A robot's wrist body is open on one side, where a motor with its gearbox stands 35 mm out of it and two leads of up to 4 mm cross to the motor; a removable cover must shield them from spatter and knocks, 500 a year. From the wrist centre, with x along the bending axis, y to the rear and z up, the joint face lies at x 53 and follows a 92 mm hub and a column from y −34 to 54 down to z −150 and, round the motor, a bay from y 27.4 to 80.8 and z −149 to 16.2, with M3 threads at (y, z) = (−24, 31), (30, 25), (−27, −138) and (21, −136). The motor unit is 40 square about x 37.9, y 54.1, from z −151 to 9, and stands on the flat top of the wrist's head, which closes the cover's open foot but for a gap of up to 3 mm; a cable fender is screwed to an outer face at x 34 with M3 screws at y 0 and 14, z −37. Nothing may come within 32 mm of the torch cable's axis, x 0, y 0.

The shape is a shallow lid with a deep hood over the motor, so it is cast in A356. At 500 a year a sand pattern is cheap enough, and aluminium keeps the wrist light. It is cast on its rim, with 1.5° of draft on the outside of the hood, and only the rim is faced before the holes are drilled. The hollow and the post in it have 1.5° too, the hollow widening and the post narrowing toward the joint: drawn straight, and 37 mm deep at the hood, they would tear the sand. That leaves the hood a wall of about 4 at the joint instead of 5.

The lid's outer face is at x 34 with a wall of 3.5, which leaves about 15 mm inside for the leads. The fender's two M3 threads go straight through that wall.

The hood clears the motor unit by 1.5 mm and has a wall of about 4. Its outer edges are rounded by 4. That alone would keep the corner nearest the torch cable outside the 32 mm by only 0.3 mm, and a sand casting varies by about 1. So the corner is cut back to 33.3 mm from the cable's axis, and the hollow's edge behind it is rounded by 1.5, which leaves 1.3 mm, and a wall of 3.6 at that corner. Rounding all the edges by 7 would clear the cable as well, but would open the gap at the foot, under the hood's face, from 3 to 3.6 mm. Under the hood's two sides, where its lower corners are rounded, the gap is 3.1 to 3.7 mm as it is, more than the 3 allowed: a bead of silicone closes it there when the cover is fitted.

The four screw heads lie in counterbores, with 6 mm of metal beneath them. The fourth would fall in the hollow, so a solid post, 10 mm wide at the joint, carries it down.

CAD program (build123d, mm):

```python
"""Wrist cover."""

import math
from functools import cache
from typing import NamedTuple
from build123d import *

STOCK, DRAFT = 3, 1.5  # machining stock and draft of the castings
PITCH = {3: 0.5, 4: 0.7, 5: 0.8, 6: 1, 8: 1.25, 10: 1.5, 12: 1.75, 14: 2, 16: 2}
CLEAR = {3: 3.4, 4: 4.5, 5: 5.5, 6: 6.6, 8: 9, 10: 11, 12: 13.5, 14: 15.5, 16: 18}
COUNTERBORE = {3: 6.5, 4: 8, 5: 10, 6: 11, 8: 15}
DRILL_POINT = 140
WRIST_INNER = 53
WRIST_OUTER = 92
WRIST_COVER_X = 34
HEAD_TOP = -151
WRIST_OUTLINE = [(0, 0, 46), (-134, -92, -100), (-30, -146, 4), (50, -146, 4), (24, -60, 30)]
WRIST_CROWN = [(6, 0, 24), (-108, -92, -100), (-4, -146, 4), (50, -146, 4), (20, -60, 30)]
BAY_PLAY = 1.5
BAY_WALL = 4
BAY_FOOT = -149
TORCH_WAY_R = 33.3  # the hood's corner is cut back to this radius about the torch cable: 32, and what a sand casting varies
WRIST_SCREWS, WRIST_POST = [(-24, 31), (30, 25), (-27, -138), (21, -136)], 10  # the last one stands on a post in the pocket
J6_MODULE = 1.5
J6_TEETH = (28, 60)
J6_MOTOR_ANGLE = 55
J6_GEARBOX = (40, 58)
GUIDE_Z = -54


class Motor(NamedTuple):
    """An AC servo motor with brake and encoder: flange face on z = 0, shaft toward +z, plugs toward +x."""
    watts: int
    side: float
    lengths: tuple  # stator, brake, encoder
    cap: float
    pilot: float
    pcd: float
    screw: int
    flange: float
    shaft: tuple  # diameter, length, key
    grams: int
    rpm: tuple = (3000, 6000)  # rated, top


MOTORS = {
    "J1": Motor(750, 80, (62, 26, 20), 64, 70, 90, 6, 9, (14, 32, 5), 3100),
    "J2": Motor(1000, 120, (96, 36, 20), 92, 110, 145, 8, 13, (19, 45, 6), 6800, (2000, 4000)),
    "J3": Motor(550, 110, (66, 28, 18), 76, 95, 115, 8, 10, (16, 35, 5), 4200, (2000, 4000)),
    "J4": Motor(200, 60, (58, 42, 30), 54, 50, 70, 5, 7, (14, 30, 5), 1500),
    "J5": Motor(100, 40, (58, 26, 18), 38, 30, 46, 4, 6, (8, 25, 3), 650),
    "J6": Motor(100, 40, (58, 26, 18), 38, 30, 46, 4, 6, (8, 25, 0), 650),
}


def polar(r, angle):
    return r * math.cos(math.radians(angle)), r * math.sin(math.radians(angle))


def grid(size, about=(0, 0)):
    return [(about[0] + a * size[0] / 2, about[1] + b * size[1] / 2) for a, b in ((-1, -1), (1, -1), (1, 1), (-1, 1))]


def box(size, r, about=(0, 0)):
    """The corners of a rounded rectangle."""
    return [(u, v, r) for u, v in grid((size[0] - 2 * r, size[1] - 2 * r), about)]


def arcs(corners, inset=0.0):
    """For each corner of an outline: where its arc starts, its middle, where it ends, its centre and its radius."""
    circles = [(complex(u, v), r - inset) for u, v, r in corners]
    outward = []
    for (a, ra), (b, rb) in zip(circles, circles[1:] + circles[:1]):
        lean = (ra - rb) / abs(b - a)
        outward.append((b - a) / abs(b - a) * complex(lean, -math.sqrt(1 - lean * lean)))
    found = []
    for (centre, r), before, after in zip(circles, outward[-1:] + outward[:-1], outward):
        turn = math.atan2((after / before).imag, (after / before).real)
        half = (turn % math.tau if r > 0 else -(-turn % math.tau)) / 2
        found.append((centre + r * before, centre + r * before * complex(math.cos(half), math.sin(half)), centre + r * after, centre, r))
    return found


def outline(corners, plane=Plane.XY, inset=0.0):
    """The face inside an outline, drawn in by inset."""
    path, edges = arcs(corners, inset), []
    spot = lambda p: plane.from_local_coords((p.real, p.imag))
    for (start, middle, end, _, r), following in zip(path, path[1:] + path[:1]):
        edges += [Edge.make_three_point_arc(spot(start), spot(middle), spot(end))] if r else []
        edges.append(Edge.make_line(spot(end), spot(following[0])))
    return Face(Wire(edges))


def across(x):
    return Plane.YZ.offset(x)


def slope(height, angle=DRAFT):
    return abs(height) * math.tan(math.radians(angle))


def drafted(corners, plane, start, end, inset=0.0, mode=Mode.ADD):
    """An outline carried from start to end, narrowing by the draft."""
    return loft([outline(corners, plane(start), inset), outline(corners, plane(end), inset + slope(end - start))], ruled=True, mode=mode)


def turned(profile, at=Location(), mode=Mode.ADD):
    """A closed profile of (diameter, z), revolved about the z axis of a place."""
    face = Face(Wire.make_polygon([(d / 2, 0, z) for d, z in profile]))
    return add(at * Solid.revolve(face, 360, Axis.Z), mode=mode)


def tube(bore, d, start, end, at=Location(), mode=Mode.ADD):
    return turned([(bore, start), (d, start), (d, end), (bore, end)], at, mode)


def edges_on(part, plane):
    """The edges that lie in a plane."""
    return [e for e in part.edges() if all(abs(plane.to_local_coords(e @ t).Z) < 0.001 for t in (0, 0.4, 1))]


class Side(NamedTuple):
    """A face that is worked on: its origin, the two ways along it, and the way out of the metal."""
    origin: Vector
    u: Vector
    v: Vector
    out: Vector

    def point(self, u=0.0, v=0.0, lift=0.0):
        return self.origin + self.u * u + self.v * v + self.out * lift

    def at(self, u=0.0, v=0.0, lift=0.0):
        return Location(Plane(self.point(u, v, lift), self.u, self.out))

    def moved(self, u, v, lift):
        return self._replace(origin=self.point(u, v, lift))

    def plane(self, lift=0.0):
        return Plane(self.point(lift=lift), self.u, self.u.cross(self.v))


def side(way, place):
    """The face that looks toward way, such as "-X", at that coordinate. Spots on it are given in the order x, y, z."""
    axes = {"X": Vector(1, 0, 0), "Y": Vector(0, 1, 0), "Z": Vector(0, 0, 1)}
    axis = axes.pop(way[1])
    return Side(axis * place, *axes.values(), axis if way[0] == "+" else -axis)


class Flat(NamedTuple):
    """All that stands above a side inside an outline is milled away."""
    name: str
    side: Side
    corners: list
    height: float = STOCK + 1

    def cutters(self):
        return [Solid.extrude(outline(self.corners, self.side.plane()), self.side.out * self.height)]


class Holes(NamedTuple):
    """Drilled, tapped or reamed holes. A blind thread has three pitches of drilled hole under it."""
    name: str
    side: Side
    spots: list
    d: float
    depth: float
    kind: str = "drill"
    through: bool = False
    head: tuple = ()  # counterbore: diameter, depth
    above: float = 0  # how far the metal may stand above the side
    passage: float = 0  # how deep the drill goes, where a short thread leads into a room
    point: float = DRILL_POINT

    @property
    def drill(self):
        return {"drill": self.d, "ream": round(self.d - (0.2 if self.d < 13 else 0.5), 1), "tap": math.ceil(10 * (self.d - PITCH.get(self.d, 0)) - 0.01) / 10}[self.kind]

    @property
    def drilled(self):
        return self.passage or self.depth + (0 if self.through else {"drill": 0, "ream": 2, "tap": 3 * PITCH.get(self.d, 0)}[self.kind])

    def cutters(self):
        mouth = [(self.d / 2, -self.head[1]), (self.head[0] / 2, -self.head[1]), (self.head[0] / 2, self.above)] if self.head else [(self.d / 2, self.above)]
        tip = self.drilled + self.drill / 2 / math.tan(math.radians(self.point / 2))
        foot = [(0, -self.depth)] if self.through else [(0, -tip)] + [(self.drill / 2, -self.drilled), (self.drill / 2, -self.depth)] * (self.kind != "drill")
        profile = [(0, self.above), *foot, (self.d / 2, -self.depth), *mouth]
        cutter = Solid.revolve(Face(Wire.make_polygon([(r, 0, z) for r, z in profile])), 360, Axis.Z)
        return [place * cutter for place in self.places()]

    def places(self, lift=0.0):
        return [self.side.at(*spot, lift) for spot in self.spots]

    def threads(self):
        return [{"male": False, "d": self.d, "pitch": PITCH[self.d], "from": list(self.side.point(*spot)), "to": list(self.side.point(*spot, -self.depth))}
                for spot in self.spots if self.kind == "tap"]


def tapped(name, face, spots, size, depth, **more):
    return Holes(name, face, spots, size, depth, "tap", **more)


def clearance(name, face, spots, size, depth, sunk=0, **more):
    return Holes(name, face, spots, CLEAR[size], depth, through=True, head=(COUNTERBORE[size], sunk) if sunk else (), **more)


def machine(*features):
    for feature in features:
        add(feature.cutters(), mode=Mode.SUBTRACT)


J6_MOTOR_AT = polar(J6_MODULE * sum(J6_TEETH) / 2, J6_MOTOR_ANGLE)
WRIST_JOINT, BAY_REACH = box((170, 230), 10, (18, -52)), J6_GEARBOX[0] / 2 + BAY_PLAY
BAY_X, BAY_Y = ((middle - BAY_REACH, middle + BAY_REACH) for middle in J6_MOTOR_AT)
BAY_TOP, BAY_SKIN = HEAD_TOP + J6_GEARBOX[1] + sum(MOTORS["J6"].lengths) + 2, BAY_WALL + 1.2  # from the motor's room to the outside at the joint; the hollow's draft takes 1 of it


def bay(foot=BAY_FOOT + BAY_SKIN, top=BAY_TOP, rear=BAY_Y[1]):
    """The inside of the motor's bay, in y and z."""
    return box((rear - BAY_Y[0], top - foot), 3, ((BAY_Y[0] + rear) / 2, (top + foot) / 2))


def hollow(corners, end):
    """A hollow from beyond the raw joint to end, widening toward the joint by the draft."""
    start = WRIST_INNER + STOCK + 2
    drafted(corners, across, start, end, -slope(start - end))


def wrist_post():
    """It narrows toward the joint by the draft, and has its nominal width there."""
    turned([(0, 0), (WRIST_POST + 2 * slope(WRIST_INNER), 0), (WRIST_POST - 2 * slope(WRIST_OUTER - WRIST_INNER), WRIST_OUTER), (0, WRIST_OUTER)],
           side("+X", 0).at(*WRIST_SCREWS[-1]), Mode.SUBTRACT)


GUIDE_HOLES = tapped("cable guide screws", side("-X", WRIST_COVER_X), [(y, GUIDE_Z + 17) for y in (0, 14)], 3, 3.5, through=True)
WRIST_COVER_CUTS = [Flat("joint face", side("+X", WRIST_INNER), WRIST_JOINT),
                    clearance("screws", side("-X", WRIST_INNER - 8), WRIST_SCREWS, 3, 8, 2, above=12), GUIDE_HOLES]


@cache
def wrist_cover_skin():
    with BuildPart() as hood:
        drafted(bay(), across, WRIST_INNER + STOCK, BAY_X[0] - BAY_WALL, -BAY_SKIN)
        fillet(edges_on(hood.part, across(BAY_X[0] - BAY_WALL)), BAY_WALL)
        tube(0, 2 * TORCH_WAY_R, HEAD_TOP, BAY_TOP + 10, mode=Mode.SUBTRACT)
    with BuildPart() as skin:
        loft([outline(WRIST_OUTLINE, across(WRIST_INNER + STOCK)), outline(WRIST_OUTLINE, across(WRIST_INNER - 6), 0.4),
              outline([(y, z + 0.8 * (z < -100), r) for y, z, r in WRIST_CROWN], across(WRIST_COVER_X), 0.8)], ruled=True)
        add(hood.part)
    return skin.part


@cache
def wrist_cover_room():
    with BuildPart() as motor_room:
        hollow(bay(HEAD_TOP - 25), BAY_X[0])
        fillet(edges_on(motor_room.part, across(BAY_X[0])), BAY_PLAY)  # keeps the play round the motor's edge
    with BuildPart() as room:
        loft([outline([(0, 0, 31), (-1, -170, 6), (37, -170, 6), (37, -48, 7)], across(x), -slope(x - WRIST_INNER + 6)) for x in (WRIST_INNER + STOCK + 2, WRIST_INNER - 6)]
             + [outline([(6, 0, 20), (4, -170, 6), (36, -170, 6), (36, -50, 6)], across(WRIST_COVER_X + 3.5))], ruled=True)
        add(motor_room.part)
        hollow(box((BAY_Y[0], 60), 3, (BAY_Y[0] - 8, BAY_TOP - 30)), WRIST_COVER_X + 3.5)
        wrist_post()
    return room.part


with BuildPart() as cover:
    add(wrist_cover_skin())
    add(wrist_cover_room(), mode=Mode.SUBTRACT)
    machine(*WRIST_COVER_CUTS)

result = cover.part
```
